Seven turns of steel flight are welded onto this bar to make the auger of a mortar gun. The user pulls the auger off its drive shaft after work to rinse it. The datum is the bar's rear face, which bears on a 12 mm flange of the shaft.

- The shaft's spigot enters from the rear: 8.94 mm in diameter, 32 mm long, with a 0.5 mm radius at its root.
- An M4 screw crosses bar and spigot 24.2 mm from the datum. It is threaded into the spigot only and drives the bar.
- The flight has a 12.2 mm bore and covers 1.5 to 185.8 mm.
- Torque is 10 N·m either way; thrust is 182 N toward the datum.
- Grit gets into the joint and must not stop the bar from seating.
- Wet, abrasive mortar.
- 4,000 a year.

With a 12.2 mm flight bore, 12 mm bright bar needs no turning outside. A 9 mm socket leaves walls of 1.5 mm, and these decide the steel: at 10 N·m the screw presses on them with 10,000 / 10.5 = 950 N each, or 159 MPa over 1.5 × 4 mm. S355 bears that and still welds well, which a harder carbon steel would not.

The bar is 187.7 mm long, so it reaches about 2 mm past the flight's last turn. It is faced and drilled first, then reamed and cross drilled after the flight is welded on, because welding would distort a finished socket. Zinc plating comes last.

The socket is 40 mm deep for a 32 mm spigot, so grit has somewhere to go. Its mouth has a 0.5 mm chamfer to clear the spigot's root radius, and the rear face can seat on the flange. The cross holes are 4.3 mm, clear of the M4 thread.

The part in CadQuery (millimetres):

```python
"""Auger core. Z runs toward the nozzle from the rear end of the gun's barrel; the bar's rear face, the datum, lies at Z = CORE_X = 56.3 mm."""

from math import radians, tan
import cadquery as cq

BEARING_W = 8
SEAL_W = 5
BEARING_X = 4.5
SPACER_L = 12
BEARINGS_X = (BEARING_X, BEARING_X + BEARING_W + SPACER_L)
SHOULDER_X = BEARINGS_X[1] + BEARING_W
CHAMBER_L = 5
SEAL_X = SHOULDER_X + 2.5  # clear of the sleeve's lead-in
SEALS_X = (SEAL_X, SEAL_X + SEAL_W + CHAMBER_L)
WEB_T = 2
HOUSING_L = SEALS_X[1] + SEAL_W + WEB_T
CHAMFER = 0.5
SLINGER_T = 1.5
SLINGER_GAP = 0.8
FLANGE_X, FLANGE_T = HOUSING_L + SLINGER_GAP + SLINGER_T, 2  # the shaft's flange, between sleeve and auger
CORE_D, CORE_X = 12, FLANGE_X + FLANGE_T
CORE_BORE, CORE_BORE_L, DRILL_POINT = 9, 40, tan(radians(31))  # reamed H7 after welding, with room for grit beyond the spigot
SPIGOT_R = 0.5
PITCH = 26
TURNS = 7
FLIGHT_X = HOUSING_L + 7  # clear of the housing's face, so that no grain wedges there in reverse
TIP_X = FLIGHT_X + TURNS * PITCH + 3
SCREW_HOLE = 4.3
SCREW_X = FLIGHT_X + PITCH - 4.5  # clear of the flight and its stitches, where a nut driver reaches it through the hopper

core, bore, floor = CORE_D / 2, CORE_BORE / 2, CORE_X + CORE_BORE_L
bar = (
    cq.Workplane("XZ")
    .polyline([(0, floor + bore * DRILL_POINT), (bore, floor), (bore, CORE_X + SPIGOT_R), (bore + SPIGOT_R, CORE_X), (core, CORE_X),
               (core, TIP_X - CHAMFER), (core - CHAMFER, TIP_X), (0, TIP_X)])
    .close()
    .revolve(360, (0, 0, 0), (0, 1, 0))
)
screw_hole = cq.Workplane("YZ").center(0, SCREW_X).circle(SCREW_HOLE / 2).extrude(CORE_D, both=True)

result = bar.cut(screw_hole)
```
